Hoses, cables and a circuit board are mounted on the back of a measuring machine's drive leg, and operators load heavy parts close by. The cover to design encloses the rear of that leg. Taking the leg's middle and the table top as datum, four posts with M4 threads end 93.5 mm to either side, 75 mm behind the middle and 66 and 866 mm up. Cables reach back to 163 mm. A front cover of the same width ends 59.5 mm behind the middle, a bellows lies level with the table top below, and a cable tray ends above at 932 mm. It must come off for service without disturbing the cables. 200 a year.

Three sides need closing, so one U-shaped sheet does it and pulls straight off to the rear after four screws. It is 1.5 mm 5052-H32, laser-cut, bent and powder coated, with no forming tool to pay back on 200 pieces.

Its inside lies on the posts, which makes it 190 mm wide. The back stands 180 mm behind the leg's middle and leaves about 15 mm behind the cables. The two corners are rolled to a 20 mm inside radius, so no sharp corner faces people who pass with parts.

The sheet is 928 mm high. It starts 3 mm above the table top, clear of the moving bellows, and ends 1 mm under the tray. Its front edges stop 1 mm short of the front cover, so neither sheet holds the other off its posts. Hands reach the cut rims, so these get a 0.3 mm edge break, brushed on before bending.

Without screw holes the sheet couldn't be fastened to its posts. Each side has two 4.5 mm holes for the M4 screws, 75 mm behind the leg's middle and 63 and 863 mm above the sheet's lower edge, in line with the posts. They are cut with the outline.

The model, in FreeCAD:

```python
"""Leg rear cover.

x runs across and y to the rear, both from the leg's middle; z runs up from the sheet's lower edge, 3 mm above the table top.
COVER_Z and BEAM_Z count from the floor, where the table top lies at 700, and X_TRAY_Z counts from BEAM_Z.
"""

import math
import FreeCAD as App
import Part
from FreeCAD import Vector

COVER_W, COVER_Y, COVER_R, COVER_Z, COVER_T = 190, (-110, 60, 180), 20, 703, 1.5  # y: front, seam, back
BEAM_Z = 1755
X_TRAY_Z = -123
BRUSHED_EDGE = 0.3  # edge break of the panels that hands reach and that are too large for the tumbler
SCREW_Y, SCREWS_Z, SCREW_WAY = 75, (63, 863), 4.5  # for M4, in line with the posts


def inset(by):
    """The edges of the cover's outer face, seen from above and moved inward."""
    x, seam, back = COVER_W / 2 - by, COVER_Y[1] + 0.5, COVER_Y[2] - by
    r = COVER_R + COVER_T - by
    d = r * (1 - math.sqrt(0.5))  # from the sharp corner to the middle of the bend, in x and in y
    return [
        Part.LineSegment(Vector(x, seam, 0), Vector(x, back - r, 0)).toShape(),
        Part.Arc(Vector(x, back - r, 0), Vector(x - d, back - d, 0), Vector(x - r, back, 0)).toShape(),
        Part.LineSegment(Vector(x - r, back, 0), Vector(r - x, back, 0)).toShape(),
        Part.Arc(Vector(r - x, back, 0), Vector(d - x, back - d, 0), Vector(-x, back - r, 0)).toShape(),
        Part.LineSegment(Vector(-x, back - r, 0), Vector(-x, seam, 0)).toShape(),
    ]


def folded():
    """The section of a bent sheet."""
    x, seam = COVER_W / 2, COVER_Y[1] + 0.5
    left, right = [
        Part.LineSegment(Vector(side * x, seam, 0), Vector(side * (x - COVER_T), seam, 0)).toShape()
        for side in (-1, 1)
    ]
    return Part.Face(Part.Wire([*inset(0), left, *reversed(inset(COVER_T)), right]))


def break_edges(sheet, thickness):
    """Chamfers both sides of a sheet's cut rims."""
    def across(edge):
        return abs(edge.Length - thickness) < 0.001
    rims = [face for face in sheet.Faces if any(across(edge) for edge in face.Edges)]
    return sheet.makeChamfer(BRUSHED_EDGE, [edge for face in rims for edge in face.Edges if not across(edge)])


cover = folded().extrude(Vector(0, 0, BEAM_Z + X_TRAY_Z - COVER_Z - 1))
cover = break_edges(cover, COVER_T)

# each drill passes through both sides
drills = [
    Part.makeCylinder(SCREW_WAY / 2, COVER_W, Vector(-COVER_W / 2, SCREW_Y, z), Vector(1, 0, 0))
    for z in SCREWS_Z
]
result = cover.cut(drills)
Part.show(result)
```
